Four thin motor leads cross the tail of a model airplane in a wedge-shaped space beneath a nylon bracket. They need a lid that keeps fingers and foam away from them.

Datum: the line where the bracket's flat underside turns up into a 45° ramp; y aft, z up.
- The ramp's underside rises from y 0, z 0 to y 4, z 4 mm, where the bracket ends.
- Round motor sleeves bound the space sideways, 30.5 mm apart at their nearest.
- The leads, 0.38 mm thick, leave the spine on the centre line at z 1.7 mm and run out to both sides at about y 3 mm.
- A foam wing lies 0.3 mm below z 0.
- The lid goes on from below, once the leads are threaded and before the wing is fitted. It carries no load beyond handling.
- Needed: 50,000 a year.

With the ramp as its roof, the space needs only a floor and a rear wall. The cover is therefore an L-shaped strip, 0.6 mm thick along the floor and close to that up the wall, moulded in nylon like the bracket it is glued to.

Its front and top edges are bevelled at 45° and lie flat against the ramp, which gives two narrow glue lands. Snap hooks would need undercuts on a piece only 4 mm long, for a joint that bears nothing.

At 30 mm it fits between the sleeves with about 0.25 mm a side. The floor lies flush with the bracket's underside, so the foam below stays clear. The inside is left empty for the leads. The ends lean by 1° to leave the mould, which is a plain two-plate tool.

The part in build123d (millimetres):

```python
"""Wire cover. Closes the room under the ramp; from the ramp's foot."""

from math import radians, tan
from build123d import *

DRAFT = 1  # degrees, on the cover's two ends
CARRIER_L = 14.4
RAMP_FOOT = 10.4
COVER_W, COVER_T = 30, 0.6


def sideways(profile, width, x=0):
    """A side profile (station, height), drawn out across the airplane."""
    with BuildPart() as prism:
        with BuildSketch(Plane.YZ.offset(x - width / 2)):
            Polygon(*profile, align=None)
        extrude(amount=width, dir=(1, 0, 0))
    return prism.part


COVER_L = CARRIER_L - RAMP_FOOT

with BuildPart() as cover:
    add(sideways([(0.3, 0), (COVER_L - 0.1, 0), (COVER_L, COVER_L - 0.3), (COVER_L - 0.3, COVER_L - 0.3), (COVER_L - COVER_T, COVER_L - COVER_T), (COVER_L - COVER_T - 0.2, COVER_T), (COVER_T, COVER_T), (0.3, 0.3)], COVER_W))
    for side in (-1, 1):
        split(bisect_by=Plane((side * COVER_W / 2, 0, COVER_L), z_dir=(-side, 0, tan(radians(DRAFT)))))

result = cover.part
```
